When a prosthetic thumb bends at its base, its tip should bend too, without a motor of its own, so a tie has to run along the thumb's side from the fixed base to the tip. Measured with the thumb fully open, from the centre of the stud in the base, the tip's stud lies 58.7 mm away; both studs are 3 mm in diameter and parallel, with 4.4 mm heads, and the thumb then swings through 60°. The tie lies outside a frame whose cheek is 6.8 mm from the thumb's middle plane, under a skin about 10 mm from it; a hard pinch pulls it with up to 150 N, and 300 thumbs a year each take one.

The pull lies in one plane and the room is about 3 mm deep, stud heads included, so a flat strip is enough. It is laser-cut from 304 stainless, 1.5 mm thick. A laser edge is too rough for a pivot, so both eyes are drilled and reamed in one jig, which also sets their distance of 58.7 mm.

The holes are 3.03 mm for the 3 mm studs. Each eye is 4.8 mm across, a little more than the stud's head. The metal beside the hole is (4.8 − 3.03) × 1.5 = 2.7 mm², so 150 N gives 56 MPa.

Between the eyes the strip narrows to 3.2 mm through smooth curves. That section carries 31 MPa and takes less room in the side of the thumb as the link swings.

The part in build123d (millimetres):

```python
"""Thumb link."""

import cmath
import math
from build123d import *

RUN = 0.03  # the reamed holes are this much over the studs, so that the link turns freely
LUG_EYE = 2.4
THUMB_OPEN = 65
THUMB_LINK_ROOT = (-2.2, 4.7)
THUMB_LINK_END = (4, -5.8)
THUMB_JOINT, TIP_OPEN = (57, -3.5), 5
THUMB_LINK_T = 1.5
STUD_D = 3


def flexed(point, angle):
    return complex(*point) * cmath.rect(1, -math.radians(angle))


THUMB_LINK_L = round(abs(flexed(THUMB_JOINT, -THUMB_OPEN) + flexed(THUMB_LINK_END, TIP_OPEN - THUMB_OPEN) - complex(*THUMB_LINK_ROOT)), 1)


def closed(marks):
    """A face through sharp corners (one point) and arcs (three points)."""
    edges = []
    for mark, following in zip(marks, marks[1:] + marks[:1]):
        if len(mark) == 3:
            edges.append(Edge.make_three_point_arc(*((p.real, p.imag) for p in mark)))
        if abs(following[0] - mark[-1]) > 1e-6:
            edges.append(Edge.make_line((mark[-1].real, mark[-1].imag), (following[0].real, following[0].imag)))
    face = Face(Wire(edges))
    return face if face.normal_at().Z > 0 else -face


class Belt(BaseSketchObject):
    """The outline that runs anticlockwise round circles (u, v, radius); a negative radius is a hollow."""

    def __init__(self, circles, mode=Mode.ADD):
        normals, marks = [], []
        for (u, v, r), (u2, v2, r2) in zip(circles, circles[1:] + circles[:1]):
            span = complex(u2 - u, v2 - v)
            normals.append(cmath.phase(span) - math.acos((r - r2) / abs(span)))
        for (u, v, r), a, b in zip(circles, normals[-1:] + normals, normals):
            wrap = (b - a) % math.tau if r > 0 else -((a - b) % math.tau)
            marks.append(tuple(complex(u, v) + cmath.rect(r, a + wrap * k / 2) for k in range(3 if r else 1)))
        super().__init__(closed(marks), mode=mode)


def span(u0, u1, v0, v1, r=0):
    """The corners of a rectangle between limits."""
    return [(u0, v0, r), (u1, v0, r), (u1, v1, r), (u0, v1, r)]


def flat_link(circles, length, hole, thickness):
    with BuildPart() as link:
        with BuildSketch():
            Belt(circles)
            with Locations((0, 0), (length, 0)):
                Circle(hole / 2, mode=Mode.SUBTRACT)
        extrude(amount=thickness)
    return link.part


waist = [(7, 16.6), (THUMB_LINK_L - 7, 16.6)]

result = flat_link([(0, 0, LUG_EYE), *((x, -y, -15) for x, y in waist), (THUMB_LINK_L, 0, LUG_EYE), *((x, y, -15) for x, y in waist[::-1])], THUMB_LINK_L, STUD_D + RUN, THUMB_LINK_T)
```
